Where a robot's neck leaves its shoulders, a black collar has to close the opening and carry the foot of a rubber bellows. Datum: the neck's axis on the top face of the shoulder plate, in mm.

Four M4 screws come up through the plate on a 60 circle. A 31.75 × 15.9 neck post stands on the axis, its long side across the robot. Cables rise through a 22 bore, 24 behind it. The bellows' cuff, 69 in bore, sits 86 up.

The white back cover slides on from behind. For that it has a slot 105.5 wide, which runs forward past the neck to a seam 70 in front of the axis, itself filled by an 11 wide rubber piping. The collar must fill what stays open there, just under the cover's skin, about 67 up.

It carries only the bellows. Visitors see it at close range. Five a year.

I sinter the collar from PA12 and paint it black. One piece can then combine a round band, a flat tongue and a hollow inside, with no tool to pay for at five a year.

The band is 104 mm across with a 3 mm wall, so it slides into the cover's slot with 0.75 mm on each side. A 4 mm tongue reaches forward, its top 67 mm up, to shut the slot ahead of the neck. It starts 10 mm ahead of the axis. From 20 mm ahead, where the round band has already drawn in from the slot's straight edges, it would leave a wedge up to 4.75 mm wide open on each side; from 10 mm that is 1.7 mm at most, under the band's lip. The cover's skin falls toward the rear, so over its last 6 mm the tongue isn't under it: its corners rise to about 1.4 mm above the skin, a small black step against the black band.

The floor is 8 mm thick and holds four brass M4 inserts, since screws cut straight into nylon wear with repeated service. It has a window with 1 mm round the post, and a 23 mm hole for the cables.

On top, a 69.4 mm spigot stretches the bellows' 69 mm cuff slightly, and its tapered end helps the rubber on. The upper edge is rounded to 7 mm. A hollow ribbed block, 44 mm wide, stands at the nape.

The model, in CadQuery:

```python
"""Collar. On the shoulder plate; its flat tongue fills the slot by which the back cover slides on."""

import cadquery as cq

NECK_Y = 76
PIPING_D = 11
YOKE_Y = 6  # the seam across the shoulders
COLLAR_D = 104
COLLAR_Z = 1256
NAPE_W, NAPE_Y, NAPE_H, NAPE_RIBS = 44, 70, 47, (51, 57)  # the ribbed block behind the collar
NECK_BUSH = (22, 25, 28, 4.7)
STOUT = 4.76
HIP_TOP = 695
COLUMN_L = 470
BRIDGE_Z = HIP_TOP + COLUMN_L + STOUT
COLLAR_PCD = 60
NECK_BAR = (31.75, 15.875)
NECK_CABLE_Y = 24
NECK_BELLOWS = (69, 94, 100, 5, 84, 8)


def block(x, y, z):
    """A block between three pairs of limits."""
    (x0, x1), (y0, y1), (z0, z1) = x, y, z
    return cq.Workplane("XY", origin=(x0, y0, z0)).box(x1 - x0, y1 - y0, z1 - z0, centered=False)


def pm(size):
    return -size / 2, size / 2


def turned(profile):
    """Revolves (diameter, z) points about z."""
    return cq.Workplane("XZ").polyline([(d / 2, z) for d, z in profile]).close().revolve(360, (0, 0), (0, 1))


bore, top = NECK_BELLOWS[0], COLLAR_Z - BRIDGE_Z

body = turned([(0, 0), (COLLAR_D - 20, 0), (COLLAR_D, 12), (COLLAR_D, top - 16), (COLLAR_D + 3, top - 13), (COLLAR_D + 1, top), (bore + 0.4, top), (bore + 0.4, top + 5), (bore - 1, top + 7), (0, top + 7)])
body = body.edges(cq.selectors.RadiusNthSelector(-2)).fillet(7)  # the outer rim at the top

tongue = block(pm(COLLAR_D), (YOKE_Y + PIPING_D / 2 + 0.5 - NECK_Y, -10), (top - 23, top - 19))  # the tongue; it runs back to where the round band nearly fills the slot
nape = (
    cq.Workplane("YZ")
    .polyline([(40, top - NAPE_H), (NAPE_Y, top - NAPE_H), (NAPE_Y, top - 13), (NAPE_Y - 9, top - 3), (40, top - 3)])
    .close()
    .extrude(NAPE_W / 2, both=True)
    .edges("|X")
    .fillet(3)
)
body = body.union(tongue).union(nape)
for y in NAPE_RIBS:
    body = body.union(block(pm(NAPE_W + 3), (y - 1.5, y + 1.5), (top - NAPE_H - 1.5, top - 1.5)).edges("|Y").fillet(3))

body = body.cut(block(pm(NAPE_W - 6), (40, NAPE_Y - 3), (top - NAPE_H + 3, top - 14)))
body = body.cut(turned([(0, 8), (COLLAR_D - 20, 8), (COLLAR_D - 6, 16), (COLLAR_D - 6, top - 5), (bore - 4, top - 3), (bore - 4, top + 7), (0, top + 7)]))

floor = cq.Workplane("XY")
body = (
    body.cut(floor.rect(NECK_BAR[0] + 2, NECK_BAR[1] + 2).extrude(8))
    .cut(cq.Workplane("XY").center(0, NECK_CABLE_Y).circle((NECK_BUSH[0] + 1) / 2).extrude(8))
    .cut(cq.Workplane("XY").polarArray(COLLAR_PCD / 2, 45, 360, 4).circle(5 / 2).extrude(8))  # four M4 inserts, for the screws through the shoulder plate
)

result = body
```
